Two of these posts carry the hinge rod of a heavy smoker door, so we need 80 a year.

The post stands on a horizontal barrel 610 mm across. Angles are measured round the barrel's axis, from the front over the top. The rod is 14 mm thick, parallel to the axis, 348 mm from it at 96°, and turns in the post. On one side a hinge arm swings past with 1 mm of play, so that face must stay clear and flat. The shut door's cover strip ends at 87°; keep the post behind 90°.

The door puts 190 N down on each post. The hard case is the open door: it leans back on stops just below the rod, and a 200 N push at its handle then drives each post backwards with about 2,400 N. The barrel gets hot, and the smoker stands outdoors.

The big force points backwards, so the post is a plate with a long heel on that side. Its foot follows the barrel from about 92° to 117°, some 135 mm of weld length, while the rod is only 43 mm above the surface. The 2,400 N then bends the foot by about 100 N·m, or 4 MPa.

I cut it from 8 mm S235 by laser, with the barrel's curve as its lower edge, so it sits without packing. The weld goes on the face away from the arm, which keeps the 1 mm gap free.

Round the rod is a boss of 15 mm radius. The hole is drilled at 14.5 mm, because a turning joint wants a truer bore than a laser leaves; half a millimetre of play allows for heat and rust. Bearing pressure is 2,400/(14 × 8) = 21 MPa.

CAD program (CadQuery, mm):

```python
"""Door post."""

import cadquery as cq
from math import acos, atan2, cos, hypot, pi, radians, sin

PLATE = 8
CHAMBER_R = 305
ROD_HOLE = 14.5
BOSS_R = 15
DOOR_PIVOT = (348, 96)


def around(r, angle):
    """A point (y, z) on a barrel's section."""
    return (-r * cos(radians(angle)), r * sin(radians(angle)))


def hull(*circles):
    """The outline round circles, each given as (centre, radius), in counterclockwise order."""
    # direction from the centres to the tangent points, for the line to each next circle
    normals = []
    for i, ((ay, az), ra) in enumerate(circles):
        (by, bz), rb = circles[(i + 1) % len(circles)]
        dy, dz = by - ay, bz - az
        normals.append(atan2(dz, dy) - acos((ra - rb) / hypot(dy, dz)))

    outline = cq.Workplane("YZ")
    for i, ((y, z), r) in enumerate(circles):
        start = normals[i - 1]
        sweep = (normals[i] - start) % (2 * pi)
        first, middle, last = [
            (y + r * cos(a), z + r * sin(a))
            for a in (start, start + sweep / 2, start + sweep)
        ]
        outline = outline.moveTo(*first) if i == 0 else outline.lineTo(*first)
        outline = outline.threePointArc(middle, last)
    return outline.close()


r = CHAMBER_R
pivot = DOOR_PIVOT
heel = 116

chamber = cq.Workplane("YZ").circle(r).extrude(PLATE, both=True)
rod_hole = (
    cq.Workplane("YZ")
    .moveTo(*around(*pivot))
    .circle(ROD_HOLE / 2)
    .extrude(PLATE, both=True)
)

post = (
    hull((around(*pivot), BOSS_R), (around(r, pivot[1] - 1), BOSS_R), (around(r, heel), 8))
    .extrude(PLATE / 2, both=True)
    .cut(chamber)
    .cut(rod_hole)
)

result = post
```
